Two of these hang under the steel floor of a robot cart and hold the pivot of a sprung wheel arm between them. The M8 pivot bolt lies 97.5 mm below the floor's underside and clamps the pair onto a 32.1 mm long sleeve; the arm's end, 25 mm high and round, swings 5.5 degrees up and 3.5 down between them. In the 3 mm floor there is a slot 18.2 mm long for each, starting right above the pivot and running forward, its width to suit the part. When the wheel scrubs sideways in a turn, each takes up to 800 N fore and aft and 65 N sideways at the bolt. Yearly need: 2,000.

Nearly all the load acts fore and aft, so a flat plate in that plane is enough: 4.76 mm mild steel, laser-cut and welded to the floor.

Bending grows from the bolt up to the floor, and the plate widens with it. It is about 26 mm wide at the pivot and 40 mm at the floor. There 800 N × 97.5 mm = 78 N m acts on 4.76 × 40² / 6 = 1,270 mm³, about 61 MPa; the 65 N sideways adds about 42 MPa.

A tab 18 mm long stands 2.5 mm into the floor's slot. It places the lug before welding and ends below the floor's top face. The hole is 8.3 mm, close on the M8 bolt, so a pin through both lugs can line them up in the weld jig. The lower corners have 11 mm radii and follow the arm's round end.

CAD program (CadQuery, mm):

```python
"""Pivot lug. The origin is the centre of the pivot hole; X points forward and Y up, with the floor's underside at Y = 97.5.

Its tab stands in a slot of the floor, whose underside is WING_Z above the ground. A pin and a spacer hold each pair while it is welded to the floor.
"""

import cadquery as cq

T_PLATE = 4.76
WING_Z = 160
WHEEL_D = 125
AXLE_Z = WHEEL_D / 2
ARM_H = 25
LUG_TAB = 18

high = WING_Z - AXLE_Z
lug = [
    (-12, -ARM_H / 2),
    (12, -ARM_H / 2),
    (28, high),
    (LUG_TAB, high),
    (LUG_TAB, high + 2.5),
    (0, high + 2.5),
    (0, high),
    (-12, high),
]

result = (
    cq.Workplane("XY")
    .polyline(lug)
    .close()
    .extrude(T_PLATE)
    .edges("|Z and <Y")
    .fillet(11)
    .faces(">Z")
    .workplane(origin=(0, 0, 0))
    .hole(8.3)
)
```
